- Keeps a floor robot's floating front bumper from lifting off the chassis, and helps the nose onto 20 mm sills.
- Datum: the robot's centre, on the floor; y forward.
- Fixed to four 6 mm bumper posts that end 19.8 mm up, at (±45, 153.5) and (±92, 130.9); 2.6 mm countersunk screws.
- The bumper's lower edge is 21.4 mm up, at about 174 mm radius.
- Chassis floor: underside 20 mm up, rim radius 166 mm. From x = ±115 it reaches further out.
- Belly ramp behind: 152 mm radius at 20 mm height.
- Two stair sensors look down from (±24, 156), each 20 mm wide and 8 mm deep, with lenses 5 mm across.
- The strip moves with the bumper: 3.5 mm back, 2.5 mm to each side.
- The robot pushes at sills with up to 44 N.
- 100,000 needed yearly.

The sill sets the front edge. Its underside is 20.4 mm up at 175 mm radius, just above a 20 mm sill, and slopes down rearward at about 19°, so the push lifts the nose. Its upper face meets the bumper's lower edge, which backs it.

Behind the edge, a 2.2 mm plate runs in to 156 mm radius, 0.2 mm under the chassis floor. Fully pushed back, it stays 0.5 mm clear of the belly ramp, and the raised rim stays 0.3 mm clear of the chassis. The ends stop at x = ±112 mm, so a 2.5 mm side knock still leaves 0.5 mm.

A notch 74 mm wide, open to the rear and reaching to y = 163 mm, frees the sensors. With the bumper in, its edge is at 159.5 mm, 1 mm clear of the lenses.

ABS, injection moulded, gives the slope, the step and the four countersinks in one shot, without slides.

The part in FreeCAD (millimetres):

```python
"""Bumper strip. Keeps the bumper on the chassis; its tip stands above a 20 mm sill and rides up on it, and the front cliff sensors look through its notch"""

import math
import FreeCAD as App
import Part
from FreeCAD import Vector

DRAFT = 0.6
SKIN = 2.2  # walls that show
PLAY = 0.2
CLEAR = 2.9
SINK_D = 5.2  # countersink
FLOOR_Z = 20
BUMPER_Z = 21.4
SKI_Z = FLOOR_Z - PLAY
BUMPER_LUGS = [(x, math.sqrt(160**2 - x**2)) for x in (-92, -45, 45, 92)]
SKI_R, SKI_X, SKI_TIP = (156, 167, 170, 175), 112, 1
SKI_NOTCH = (37, 163)


def sunk_hole(at, face, far):
    """A countersunk clearance hole from the face up to the far side."""
    cone = (SINK_D - CLEAR) / 2
    sink = Part.makeCone(SINK_D / 2, CLEAR / 2, cone, Vector(*at, face))
    return sink.fuse(Part.makeCylinder(CLEAR / 2, far - face - cone, Vector(*at, face + cone)))


def ski_room():
    return Part.makeCone(SKI_R[2] - PLAY, SKI_R[2], BUMPER_Z - SKI_Z, Vector(0, 0, SKI_Z))


def ski_notch(start, end):
    x, y = SKI_NOTCH
    box = Part.makeBox(2 * x, y - 140, end - start, Vector(-x, 140, start))
    upright = [e for e in box.Edges if e.BoundBox.ZLength > (end - start) / 2]
    return box.makeFillet(3, upright)


(inner, heel, _, tip), under = SKI_R, SKI_Z - SKIN

rise = BUMPER_Z - SKI_TIP - under
ring = Part.makeCone(heel, tip, rise, Vector(0, 0, under))
ring = ring.fuse(Part.makeCylinder(tip, SKI_TIP, Vector(0, 0, under + rise)))
ring = ring.cut(Part.makeCylinder(inner, BUMPER_Z - under + 2, Vector(0, 0, under - 1)))

# The ends lean in towards the underside
lean = (BUMPER_Z - under) * math.tan(math.radians(DRAFT))
ends = Part.Face(Part.makePolygon([
    Vector(-SKI_X, 0, BUMPER_Z),
    Vector(SKI_X, 0, BUMPER_Z),
    Vector(SKI_X - lean, 0, under),
    Vector(-SKI_X + lean, 0, under),
    Vector(-SKI_X, 0, BUMPER_Z),
]))
part = ring.common(ends.extrude(Vector(0, 180, 0)))

for tool in [ski_room(), ski_notch(under, SKI_Z), *[sunk_hole(at, under, SKI_Z) for at in BUMPER_LUGS]]:
    part = part.cut(tool)

result = part.removeSplitter()
Part.show(result)
```
